Background: the floor of a fire pit's lift-out bowl, over open ground. Distances are from the bowl's axis, heights from the floor's flat part.

Requirements:
- Fit a round wall of 423 mm inside diameter whose lower edge is 26 mm up, and allow a continuous weld to it.
- Carry six radial air channels at 60 degrees: upturned troughs 38 mm wide inside and 32 mm high, from 50 mm out to the floor's edge.
- Let at least 30 cm² of air in total into the channels from below.
- Let no ash fall on the ground, including the little that gets into a channel. Rain must not stand deeper than about 10 mm.
- Bear 150 N of wood plus about 20 N of own weight and channels at 600 °C.
- 20,000 a year.

Holes in a flat floor would drop any ash that enters a channel, so the floor is a dish and its air ports sit on the slope. It is drawn from 1 mm stainless 304 and pierced after the draw, which keeps the ports true.

The slope rises 17 mm at 28 degrees. Six ports of 18 x 32 mm, centred 198 mm out, give 34 cm². Each lies under a channel with 3 mm to spare on either side. The sills stand about 5 mm above the flat, so ash stays in, and deeper rain runs out where it gets under the channels' edges.

An upright edge, 422.7 mm across, ends 34 mm up and gives the wall an 8 mm lap to weld. Taken as a flat plate free to turn at its edge, the floor sees 1.24 x 170 / π = 67 MPa, against roughly 90 MPa yield at 600 °C. A hot load test should confirm it.

The part in FreeCAD (millimetres):

```python
"""Bowl floor."""

from math import radians, tan
import FreeCAD as App
import Part
from FreeCAD import Vector

SHEET = 1
BOWL_R = 212.5
GAP = 0.15  # left in the lap when the wall is drawn round the floor, before its seam is welded
DISH_R = BOWL_R - SHEET - GAP
FLOOR_H = 34
DISH_H = 17
DISH_DRAFT = 62
FLOOR_R = 4
CHANNELS = 6
PORT_AT, PORT_L, PORT_W, PORT_R = 198, 18, 32, 4  # the floor's only holes: up the dish's slope, each roofed by a channel


def floor_form(inset):
    """All that lies above the floor's underside (z = 0), or above a face so far inside it: a dish with an upright edge."""
    edge, slope = DISH_R - inset, tan(radians(DISH_DRAFT))
    knee = DISH_H + inset * tan(radians(DISH_DRAFT / 2))
    dish = Part.makeCone(edge - (knee - inset) * slope, edge, knee - inset, Vector(0, 0, inset))
    form = dish.fuse(Part.makeCylinder(edge, FLOOR_H - knee, Vector(0, 0, knee)))
    bends = [e for e in form.Edges if isinstance(e.Curve, Part.Circle) and e.Curve.Center.z < (knee + FLOOR_H) / 2]
    return form.makeFillet(FLOOR_R - inset, bends)


port = Part.makeBox(PORT_L, PORT_W, FLOOR_H, Vector(PORT_AT - PORT_L / 2, -PORT_W / 2, 0))
port = port.makeFillet(PORT_R, [e for e in port.Edges if e.BoundBox.ZLength > FLOOR_H / 2])
ports = [port.rotated(Vector(0, 0, 0), Vector(0, 0, 1), i * 360 / CHANNELS) for i in range(CHANNELS)]

result = floor_form(0).cut(floor_form(SHEET)).cut(ports)
Part.show(result)
```
